A roller head shifts sideways along two parallel rods, one 84 mm above the other, and is clamped on the upper one. Both rods are to be alike.

- Each end enters a 12 mm reamed bore 24 mm deep. The two end blocks' inner faces are 188 mm apart, and a set screw holds each end.
- The head's carrier has 12 mm bores 72 mm long and starts at the middle of the rods. It must shift 35 mm to one side only, and the rod must stop it at both ends of that shift.
- A clamping screw in the carrier's middle has a plain point 4.6 mm in diameter. When tight, its tip is 4.5 mm from the rod's axis.
- The carrier must still slide after many clampings.
- Worst load: 58 N horizontally and 25 N vertically on one rod.
- 40 rods a year.

Repeated clamping would raise burrs on a round rod and jam the carrier. The point therefore lands on a flat cut 1.5 mm into the rod, where any mark stays below the sliding surface.

The same flat gives the stops. It is 39.6 mm long, which is 35 mm of shift plus the 4.6 mm point, and begins just past the rod's middle so that the carrier rests centred at one end.

The rod is hardened, ground 12 mm shafting, cut to 235.8 mm. The bores' floors are 188 + 48 = 236 mm apart, so 0.2 mm is free. The two loads combine to 63 N. Taken at mid-span on simple supports, they stress the full section by 63 × 188/4/170 = 17 N/mm², which is small for this steel, even where the flat removes 7% of the area.

The flat is milled after cutting. The ends have 0.5 mm chamfers to enter their bores.

The model, in build123d:

```python
"""Cross rod. The flat's ends stop the clamp knob's point."""

import math
from build123d import *

LEAD_IN = 0.5  # chamfer on seats and shaft ends
SLIP = 0.03  # off the shaft, in a sliding fit
POST_X = 110
RELIEF_D = 4.6
SLIDER_W = 32
ROD_D = 12
ROD_SEAT = 24
ROD_L = 2 * (POST_X - SLIDER_W / 2 + ROD_SEAT) - 0.2
CROSS, ROD_FLAT = 35, 1.5  # the head shifts so far left of centre, while the knob's point runs on a flat of the rod
POINT = math.tan(math.radians(20)) / 2  # height of a 140 degree drill point, in diameters
ON_FLOOR, HANGING = (Align.CENTER, Align.CENTER, Align.MIN), (Align.CENTER, Align.CENTER, Align.MAX)


def facing(mouth, way):
    """The place at a mouth whose -z runs along way."""
    return Plane(mouth, z_dir=-Vector(way)).location


def slot_section(slots, grow=0):
    """At the slots' mouths, facing the way they run."""
    stretch, wide = Vector(slots.stretch), slots.d + 2 * grow
    with BuildSketch(*[Plane(mouth, x_dir=stretch, z_dir=slots.way) for mouth in slots.mouths]) as section:
        SlotOverall(wide + stretch.length, wide)
    return section.sketch


def cut_holes(patterns):
    """Cuts each named pattern of holes from the part that is being built."""
    for holes in patterns.values():
        if holes.kind == "slot":
            extrude(slot_section(holes), amount=holes.depth, mode=Mode.SUBTRACT)
            extrude(slot_section(holes, holes.lead_in), amount=holes.lead_in, taper=45, mode=Mode.SUBTRACT)
            continue
        with Locations(*[facing(mouth, holes.way) for mouth in holes.mouths]):
            Cylinder(holes.d / 2, holes.depth, align=HANGING, mode=Mode.SUBTRACT)
            if holes.counterbore:
                Cylinder(holes.counterbore[0] / 2, holes.counterbore[1], align=HANGING, mode=Mode.SUBTRACT)
            if holes.lead_in:
                Cone(holes.d / 2, holes.d / 2 + holes.lead_in, holes.lead_in, align=HANGING, mode=Mode.SUBTRACT)
            if not holes.through and holes.kind in ("drilled", "tapped", "reamed"):
                d, depth = holes.pilot or (holes.d, holes.depth)
                if holes.pilot:
                    Cylinder(d / 2, depth, align=HANGING, mode=Mode.SUBTRACT)
                with Locations((0, 0, -depth)):
                    Cone(0, d / 2, POINT * d, align=HANGING, mode=Mode.SUBTRACT)


def ground_bar(d, length, tapped_ends=None):
    """Linear shafting, which is sold hardened and ground just under its size."""
    with BuildPart() as bar:
        Cylinder((d - SLIP) / 2, length, align=ON_FLOOR)
        chamfer(bar.edges().filter_by(GeomType.CIRCLE), LEAD_IN)
        cut_holes(tapped_ends or {})
    return bar.part


ROD_FLAT_ENDS = ((ROD_L - RELIEF_D) / 2 - CROSS, (ROD_L + RELIEF_D) / 2)

with BuildPart() as rod:
    add(ground_bar(ROD_D, ROD_L))
    with BuildSketch(Plane.XY.offset(ROD_FLAT_ENDS[0])), Locations((0, ROD_D / 2 - ROD_FLAT)):
        Rectangle(ROD_D, ROD_D, align=(Align.CENTER, Align.MIN))
    extrude(amount=ROD_FLAT_ENDS[1] - ROD_FLAT_ENDS[0], mode=Mode.SUBTRACT)

result = rod.part
```
